This part is the straight body of a rod that pushes a pallet truck's fork wheel down as the forks rise. It runs lengthwise inside the fork.

- Pin centres at the two ends: 836 mm apart.
- A steel eye is welded to each end. Its flat face, 20 mm wide and 20 mm high with a 1 mm rounding above and below, stands 26 mm from its pin's centre.
- Load: 11 kN of pure compression, at the pump's relief setting.
- Room: late in the lift, the fork's top sheet comes down to 10.8 mm above the line between the pins. To the sides there is ample space.
- Floor dirt and some damp reach it.
- Two per truck, 400 a year.

A long strut in compression fails by buckling, so stiffness matters more than area. Square steel tube, 20 × 20 with a 3 mm wall, has a second moment of about 9,000 mm⁴. Over 836 mm between pins it buckles at π² × 210,000 × 9,000 / 836² = 27 kN, 2.4 times the load. Direct stress is only 58 MPa.

The next common size, 25 mm, would foul the fork's sheet by 1.7 mm. The 20 mm tube clears it by 0.8.

The length is 836 − 2 × 26 = 784 mm, so both ends butt squarely on the eyes and can be welded all round. At the wheel end the bead on top must then be ground flush with the tube: only about 1 mm is free under the fork's sheet there, and a normal bead would rub. S355 tube is a stock section and needs only sawing. Powder coat goes on after welding.

CAD program (FreeCAD, mm):

```python
"""Push rod."""

import math
import FreeCAD as App
import Part
from FreeCAD import Vector

PUSH_PIN = (220, 56)
ROD_PIN = (1056, 55)
EYE_TAIL = 26
ROD_SIDE = 20
ROD_LENGTH = math.hypot(ROD_PIN[0] - PUSH_PIN[0], ROD_PIN[1] - PUSH_PIN[1])


def rounded_bar(side, radius):
    bar = Part.makeBox(
        ROD_LENGTH - 2 * EYE_TAIL, side, side, Vector(EYE_TAIL, -side / 2, -side / 2)
    )
    long_edges = [e for e in bar.Edges if e.BoundBox.XLength > 1]
    return bar.makeFillet(radius, long_edges)


result = rounded_bar(ROD_SIDE, 4).cut(rounded_bar(ROD_SIDE - 6, 1))
Part.show(result)
```
